This part seats a panoramic camera on top of a rover's mast. The origin is the middle of the mast's top frame.

1. The frame offers two parallel rails, 20 mm wide and 210 long, centred at x ±101. M5 screws pass down through them at (±101, ±95).
2. The camera weighs 2.4 kg and is centred at (0, -5). Its base has five M4 threads, 10 mm deep, on a 76 mm circle, one of them toward +y.
3. A plug 20 mm across enters the middle of the camera's base from below. A small timing plug enters at (16, 15).
4. The drive motors turn at up to 50 revolutions a second. Part and camera together should bounce at no less than 100 Hz.
5. The camera needs a flat seat.
6. 30 a year, outdoors.

The camera sits in the middle of a 182 mm gap between rails, so the plate acts as a spring under 2.4 kg. At 6 mm thick and 210 mm wide, aluminium gives about 2,080 N/mm, and the pair bounces near 140 Hz before the holes are counted. A 3 mm plate would come out near 51 Hz, right at the motors' top speed.

I take flat 6061-T6 tooling plate, which seats the camera without milling. The outline, 222 × 210 mm, covers both rails to their outer edges. Laser cutting makes it, and the camera's holes are drilled in a jig.

Four 6 mm holes at the corners pass the long M5 screws. Five 4.5 mm holes take the camera's. A 30 mm hole leaves 5 mm all round the main plug, and a separate 10 mm hole serves the timing plug. Between the two, 5.6 mm of plate remain.

CAD program (CadQuery, mm):

```python
"""Camera plate."""

import cadquery as cq

CLEAR = {3: 3.4, 4: 4.5, 5: 5.5, 6: 6.6, 8: 9, 10: 11}
RAIL = 20
LIDAR_Y = -92
PLATFORM_W = 222
PLATFORM_L = 210
PLATFORM_Y = -87
TOP_PLATE_T = 6
CORNER_X, CORNER_Y = (PLATFORM_W - RAIL) / 2, (PLATFORM_L - RAIL) / 2
PANORAMA_CIRCLE = 76
PANORAMA_SYNC = (16, 20)  # timing socket in the camera's underside, from the camera's middle


plate = (
    cq.Workplane("XY")
    .box(PLATFORM_W, PLATFORM_L, TOP_PLATE_T, centered=(True, True, False))
    .edges("|Z")
    .fillet(3)
)
plate = (
    plate.faces(">Z")
    .workplane(origin=(0, 0, 0))
    .rarray(2 * CORNER_X, 2 * CORNER_Y, 2, 2)
    .hole(6)
)
plate = (
    plate.faces(">Z")
    .workplane(origin=(0, LIDAR_Y - PLATFORM_Y, 0))
    .polarArray(PANORAMA_CIRCLE / 2, 90, 360, 5)
    .hole(CLEAR[4])
    .pushPoints([(0, 0)])
    .hole(30)
    .pushPoints([PANORAMA_SYNC])
    .hole(10)
)

result = plate
```
